On top of each lift motor of an unmanned aircraft, a carbon propeller with a hub 32 mm across is held down by four M3 cap screws on a 16 x 12 mm rectangle, round a 6 mm pilot that stands 3 mm above the hub. The propeller pulls upward with up to 110 N and takes up to 4 N m at no more than 6,000 rpm, and the torque passes by friction, so the screws are tight. What is needed is a part between their heads and the hub that protects the carbon, in the open air, 160 times a year.

The screws sit 10 mm from the axis. With a friction of 0.2, 4 N m needs 4/(0.010 × 0.2) = 2,000 N of clamping, far more than the 110 N of thrust. Bare screw heads would put that on about 63 mm² of carbon, or 32 MPa. A disc spreads it over some 640 mm²: 3 MPa.

The disc is 30 mm across, just inside the hub's edge, which leaves 3.3 mm of metal outside each screw hole. It is 3.04 mm thick, stiff enough to pass the load on between the screws, and ends level with the pilot.

It is flat, so it is laser-cut from 6061-T6 sheet. The middle hole is 6.3 mm and the screw holes 3.4 mm: the pilot centres the propeller, and the cap must not fight it.

Bare aluminium corrodes where it touches wet carbon. So once the disc is cut and deburred it is anodised all over, about 15 µm thick, and sealed. That narrows the holes by less than 0.02 mm, and they have room for it.

CAD program (OpenSCAD, mm):

```openscad
// Propeller cap; anodised all over and sealed after cutting, as it lies on carbon.

$fn = 96;

CLEAR_M3 = 3.4;  // clearance hole
PLATE = 3.04;
PROP_HUB_D = 32;
PROP_PILOT = 6;
PROP_SCREWS = [for (x = [-8, 8], y = [-6, 6]) [x, y]];  // on a 20 circle

module holes(points, d) {
    for (p = points)
        translate(p) circle(d = d);
}

linear_extrude(height = PLATE)
    difference() {
        circle(r = PROP_HUB_D / 2 - 1);
        holes([[0, 0]], PROP_PILOT + 0.3);
        holes(PROP_SCREWS, CLEAR_M3);
    }
```
